- **What it does:** covers the radio and power link of a fighting robot, around the foot of its sword. One a year.
- **Datum:** centre of its underside, which rests on two side walls, 192 mm over their outsides.
- **Passing through:** a 70 mm square post, turned 45 degrees, and four M14 studs on a 104 mm circle, at 45 degrees to the walls.
- **Held from below:** M10 threads at (±108, ±57), on spacers level with the datum.
- **Above:** the sword's flange, 42 mm up. The stud nuts and washers under it take 19.5 mm.
- **Power link:** a plug of 17 by 36 mm at (−140, 56), pulled by hand.
- **Lamp:** 12 mm thread at (−182, −28).
- **Locating strips below:** 6.3 mm tapping screws at (±180, ±62). A 4.8 mm one goes into a wall at (−184, 86).
- The radio signal must get through. Expect hammer blows.

A metal lid would screen the receiver, so this is HDPE. The sword's flange limits the thickness: 42 mm less 19.5 for nuts and washers leaves 22.5. A 20 mm sheet fits with 2.5 mm to spare.

It is 390 by 192 mm, flush with the walls' outsides and long enough to cover the lamp and the locating strips. A 2 mm chamfer breaks the top edge.

All openings are routed from above in one setting. The post's is 73 mm square and turned with it, 1.5 mm clear a side, so the sword's load stays in the steel and out of the lid. Studs get 15.5 mm holes and the M10 screws 11 mm. The link's opening is 30 by 44 mm, so the plug comes up freely. The strips' screws cut their own thread in 5 mm holes, and the lamp sits in 12.2 mm.

The part in build123d (millimetres):

```python
"""Lid."""

import math
from build123d import *

CLEAR = {3: 3.4, 4: 4.5, 5: 5.5, 6: 6.6, 8: 9, 10: 11, 14: 15.5}  # clearance holes
SHEET = 20  # thickness of the lid, and of the walls under it
INSIDE = 76  # walls' inner faces from the middle
LID_X, LID_CHAMFER = 195, 2
LID_BOLT, LID_HOLE_D = (108, 57), 5
BATTEN_W = 30
BATTEN_SCREW_V = 62
BATTEN_X = LID_X - BATTEN_W / 2
CORNER_SCREW = (-184, INSIDE + SHEET / 2)
LAMP_AT = (-182, -28)
LAMP_HOLE = 12.2
LINK_AT = (-140, 56)
LINK_OPENING = (30, 44)
POST_HOLE = 73
STUD_D = 14
STUD_R = 52


def polar(r, angle):
    return r * math.cos(math.radians(angle)), r * math.sin(math.radians(angle))


def ring_of(r, count, start=0):
    return [polar(r, start + k * 360 / count) for k in range(count)]


def corners(x, y):
    return [(x, y), (-x, y), (-x, -y), (x, -y)]


STUDS = ring_of(STUD_R, 4, 45)
LID_HOLES = [*corners(BATTEN_X, BATTEN_SCREW_V), CORNER_SCREW]

with BuildPart() as lid:
    with BuildSketch():
        RectangleRounded(2 * LID_X, 2 * (INSIDE + SHEET), 4)
    extrude(amount=SHEET)
    chamfer(lid.faces().sort_by(Axis.Z)[-1].edges(), LID_CHAMFER)
    with BuildSketch():
        RectangleRounded(POST_HOLE, POST_HOLE, 6, rotation=45)
        with Locations(LINK_AT):
            RectangleRounded(*LINK_OPENING, 6)
        for places, d in ((STUDS, CLEAR[STUD_D]), (corners(*LID_BOLT), CLEAR[10]), (LID_HOLES, LID_HOLE_D), ([LAMP_AT], LAMP_HOLE)):
            with Locations(places):
                Circle(d / 2)
    extrude(amount=SHEET, mode=Mode.SUBTRACT)

result = lid.part
```
